A robot vacuum's fan lies beside its dust bin, and filtered air has to get from one to the other. You design the channel between them, 60,000 a year.

Take the centre of the fan's inlet, on its flat top face, as datum, with x pointing away from the bin and z up. The inlet is 28 mm across. The fan offers two M2.5 brass inserts at (15.2, ±21.7). The bin's outlet is 34 wide, centred on y 0, from z 2.5 to 11, in a wall at x −36. The wall of the bin's bay stands between bin and fan; the channel passes through a notch in it, which is open at the top, has its floor at z 0 and is 40.6 wide there. The bin slides past in y, so a 2 mm foam gasket will seal that joint. A separate flat cover 1.8 thick closes the channel from above, and the robot's deck is at z 16.

The fan pulls up to 6,500 Pa. The air is dry and clean.

The suction is slight: 0.0065 MPa on about 2,000 mm² of cover is 13 N. A thin ABS moulding will do, and leaving the top open lets it come out of a plain two-plate mould with 0.6° draft.

The channel is 40 mm wide outside, about 36 inside and 11 deep, so it is larger than the bin's outlet and doesn't throttle it. It passes the notch in the bay's wall with 0.3 mm to spare on each side. It ends in a half round about the inlet, which leaves no dead corner. The floor is 2 mm thick, and its 30 mm hole clears the 28 mm inlet all round.

The mouth stops at x −34.7. That leaves 1.3 mm to the bin for the 2 mm gasket, a squeeze of about a third. The walls total 13 mm in height. With the cover on they reach z 14.8, 1.2 mm below the deck.

Two flat ears, 2 mm thick with 2.8 mm holes, reach out to the inserts, so the screws stay outside the air.

The model, in FreeCAD:

```python
"""Fan duct, in the robot's frame: the centre of the fan's inlet, the brief's datum, lies at (100, 78, 58). The axes point the same way."""

import math
import FreeCAD as App
import Part
from FreeCAD import Vector

WALL = 2
LOW_DRAFT = 0.6  # tall walls, ribs and bosses
MOTOR_CLEAR = 2.8


def polar(r, angle, about=(0, 0)):
    return about[0] + r * math.cos(math.radians(angle)), about[1] + r * math.sin(math.radians(angle))


BAY_X = 65.1  # half width of the bin's bay
FAN_AT = (100, 78)
FAN_TOP = 58
FAN_DUCT_EARS = [polar(26.5, a) for a in (55, -55)]
AIR_Y, AIR_Z, FAN_DUCT_TOP = (60, 96), 60, 71  # the channel's inner sides, its floor and its rim


def disc(d, at, start, end):
    return Part.makeCylinder(d / 2, end - start, Vector(at[0], at[1], start))


def slot(a, b, w, start, end):
    """A bar from a to b, square at a and round at b."""
    a, b = Vector(a[0], a[1], start), Vector(b[0], b[1], start)
    along = (b - a).normalize() * (w / 2)
    side = Vector(-along.y, along.x, 0)
    wire = Part.Wire([
        Part.makeLine(a - side, b - side),
        Part.Arc(b - side, b + along, b + side).toShape(),
        Part.makeLine(b + side, a + side),
        Part.makeLine(a + side, a - side),
    ])
    return Part.Face(wire).extrude(Vector(0, 0, end - start))


def shifted(points, by):
    return [(x + by[0], y + by[1]) for x, y in points]


def drafted_outline(start, end, inset=0, mouth=0):
    """The duct's outline, which lies at start, run to end; it narrows on the way by the draft angle."""
    height = abs(end - start)
    draft = height * math.tan(math.radians(LOW_DRAFT))
    left = BAY_X + 0.2 - mouth - FAN_AT[0]
    r0 = (AIR_Y[1] - AIR_Y[0]) / 2 + WALL - inset
    r1 = r0 - draft

    # The wedge tapers along Y, so it is stood up along Z
    channel = Part.makeWedge(left, 0, -r0, -r1, left + draft, 0, height, r0, r1, 0)
    channel.rotate(Vector(0, 0, 0), Vector(1, 0, 0), 90)
    round_end = Part.makeCone(r0, r1, height, Vector(0, 0, 0), Vector(0, 0, 1), 180)
    round_end.rotate(Vector(0, 0, 0), Vector(0, 0, 1), -90)

    solid = channel.fuse(round_end).removeSplitter()
    if end < start:
        solid = solid.rotated(Vector(0, 0, 0), Vector(1, 0, 0), 180)
    return solid.translated(Vector(FAN_AT[0], FAN_AT[1], start))


ears = shifted(FAN_DUCT_EARS, FAN_AT)
duct = drafted_outline(FAN_TOP, FAN_DUCT_TOP)
duct = duct.multiFuse([slot(FAN_AT, ear, 7, FAN_TOP, FAN_TOP + WALL) for ear in ears]).removeSplitter()
duct = duct.cut(drafted_outline(FAN_DUCT_TOP, AIR_Z, WALL - 0.1, 3))
duct = duct.cut(disc(30, FAN_AT, FAN_TOP, AIR_Z))
for ear in ears:
    duct = duct.cut(disc(MOTOR_CLEAR, ear, FAN_TOP, AIR_Z))

result = duct.removeSplitter()
Part.show(result)
```
